- Holds an ultrasonic ranger upright at the nose of a small robot car, looking ahead between two decks.
- Heights count from the lower deck's top face, widths from the car's centreline.
- Upper deck's underside: 40 high. Both decks are 3 thick, with slots 10.25 × 3.25 at ±17.5.
- Ranger: board 45 × 20, its centre 29 high, lying behind this part. Two cans, 16 across and 12.5 long, point forward at ±13. M2 holes form a 41 × 17 rectangle; two on a diagonal are used. Between the cans, the soldered tails of a four-pin header stand 1.2 out of the board's front, in a level row 20.5 high, centred, at 2.54 pitch.
- The cans must stand clear in front.
- Width available: 80.
- Dry classroom use; 3,000 a year.

The decks already have slots, so a flat plate can lock between them without screws of its own. I cut it from 3 mm acrylic by laser.

The body is 58 mm wide and 39.75 mm high, so the decks close on their pillars and not on this plate. Tabs 10 mm wide enter each deck by 2.75 mm and stay below its outer face. Their chamfered corners help both decks go on.

The can holes are 16.5 mm, which leaves a gap of 0.25 mm round each can, and the cans stand 9.5 mm out of the front. All four M2 holes are cut, so either diagonal can be used. The upper two lie beneath the tabs, where the plate is tallest; elsewhere only about 1 mm would remain above them. A notch 11 mm wide and about 21 mm deep opens the top between the cans and runs into both can holes. It ends 1.5 mm below the row of header tails and leaves them free, so the board lies flat on the plate.

CAD program (CadQuery, mm):

```python
"""Sensor plate, drawn lying flat: y is the height above the lower deck's top face, and z points forward.

LOWER_DECK_Z, FLOOR and RANGER_Z are heights above the ground.
"""

import cadquery as cq

SHEET = 3  # extruded acrylic to ISO 7823-2, 2.85 to 3.15 thick
M2_CLEAR = 2.4
SLOT_PLAY = 0.25
TAB, TAB_LEAD_IN = 10, 0.6
LOWER_DECK_Z, DECK_GAP = 15, 40
FLOOR = LOWER_DECK_Z + SHEET
SENSOR_PLATE_W = 58
SENSOR_TAB_PITCH = 35
RANGER_Z = 47
RANGER_HOLES = (41, 17)
RANGER_PITCH = 26
RANGER_CAN_HOLE, RANGER_NOTCH = 16.5, (11, 21)


middle = RANGER_Z - FLOOR
tabs = (
    cq.Workplane("XY", origin=(0, DECK_GAP / 2, 0))
    .rarray(SENSOR_TAB_PITCH, 1, 2, 1)
    .rect(TAB, DECK_GAP + 2 * (SHEET - SLOT_PLAY))
    .extrude(SHEET)
    .edges("|Z")
    .chamfer(TAB_LEAD_IN)
)
plate = (
    cq.Workplane("XY")
    .box(SENSOR_PLATE_W, DECK_GAP - SLOT_PLAY, SHEET, centered=(True, False, False))
    .union(tabs)
    .faces(">Z")
    .workplane(origin=(0, middle, 0))
    .rarray(RANGER_PITCH, 1, 2, 1)
    .hole(RANGER_CAN_HOLE)
    .rarray(*RANGER_HOLES, 2, 2)
    .hole(M2_CLEAR)
    .faces(">Z")
    .workplane(origin=(0, DECK_GAP - RANGER_NOTCH[1] / 2, 0))
    .rect(*RANGER_NOTCH)
    .cutThruAll()
)

result = plate
```
